- The plate forms the front of a welded box column and is the seat of a linear slide.
- Heights are from the machine table, x from the centre line.
- Slide: 72 wide, bears from 33 to 535 mm up. M5 screws at x ±11.5, heights 74, 214, 354 and 494, entering by 7.5 mm. Two 5 mm dowels on the centre line at 134 and 434, standing out 5 mm.
- Column: 87 wide, 535 high. Side walls 4.76 mm thick are welded on behind the seat, flush with the column's sides.
- Foot: 26 mm thick, notched to let this plate through to the machine table.
- The seat must be flat after all welding.
- Load: a pitching moment of 136 N m from the slide.
- 60 a year.

Welding pulls any plate out of flat, so the seat has to be faced after welding and stress relief. That calls for a weldable steel with metal to spare: S235, milled, 12 mm thick when finished.

The side walls stand in rebates 4.76 wide and 9 deep, behind a lip of 3 mm. The lip carries the seat across the full 87 mm, so the joint with the walls comes out at the column's sides and the facing cutter meets one unbroken plate.

The plate runs the whole 535 mm down to the machine table and passes through the foot's notch, where it can be welded along the foot's 26 mm.

All eight M5 threads go right through. The screws use 7.5 of the 12 mm, and taps clear their chips at the back. The dowel holes are 4.98 mm, a press fit, and also go through; a 16 mm pin sits 11 mm deep and stands out the 5 mm the slide needs.

The model, in build123d:

```python
"""Front plate."""

from build123d import *

FRONT = (0, -1, 0)
SIDES = (-1, 1)
PRESS = 0.02


def mirrored(half):
    """A whole outline from its right half."""
    return [*half, *[(-c[0], *c[1:]) for c in reversed(half)]]


UPRIGHT_W, UPRIGHT_TOP = 87, 535
WALL = 4.76  # side, rear and top plates
FRONT_T, FRONT_LIP = 12, 3  # the side plates stand in rebates behind the lip
INNER_W = UPRIGHT_W - 2 * WALL
FRONT_OUTLINE = mirrored([(UPRIGHT_W / 2, 0), (UPRIGHT_W / 2, FRONT_LIP), (INNER_W / 2, FRONT_LIP), (INNER_W / 2, FRONT_T)])
BODY_Z = 33
BODY_MIDDLE = (BODY_Z + UPRIGHT_TOP) / 2
MOUNT_HOLES = [(s * 11.5, BODY_MIDDLE + 140 * (k - 1.5)) for s in SIDES for k in range(4)]  # M5, x and z
MOUNT_DOWELS = [(0, BODY_MIDDLE + s * 150) for s in SIDES]
MOUNT_DOWEL_D = 5
HIGH = (Align.CENTER, Align.CENTER, Align.MAX)


def shape(corners, plane=Plane.XY):
    with BuildSketch(plane) as sketch:
        Polygon(*[c[:2] for c in corners], align=None)
        for x, y, radius in (c for c in corners if len(c) == 3):
            fillet(sketch.vertices().sort_by_distance((x, y, 0))[0], radius)
    return sketch.sketch


def at_y(y, spots):
    return [(x, y, z) for x, z in spots]


def facing(spots, way):
    """Places on a face that looks that way."""
    return [Plane(spot, z_dir=way).location for spot in spots]


def drilled(spots, way, d, depth):
    with Locations(facing(spots, way)):
        Cylinder(d / 2, depth, align=HIGH, mode=Mode.SUBTRACT)


with BuildPart() as plate:
    extrude(shape(FRONT_OUTLINE), UPRIGHT_TOP)
    drilled(at_y(0, MOUNT_HOLES), FRONT, 5, FRONT_T)
    drilled(at_y(0, MOUNT_DOWELS), FRONT, MOUNT_DOWEL_D - PRESS, FRONT_T)

result = plate.part
```
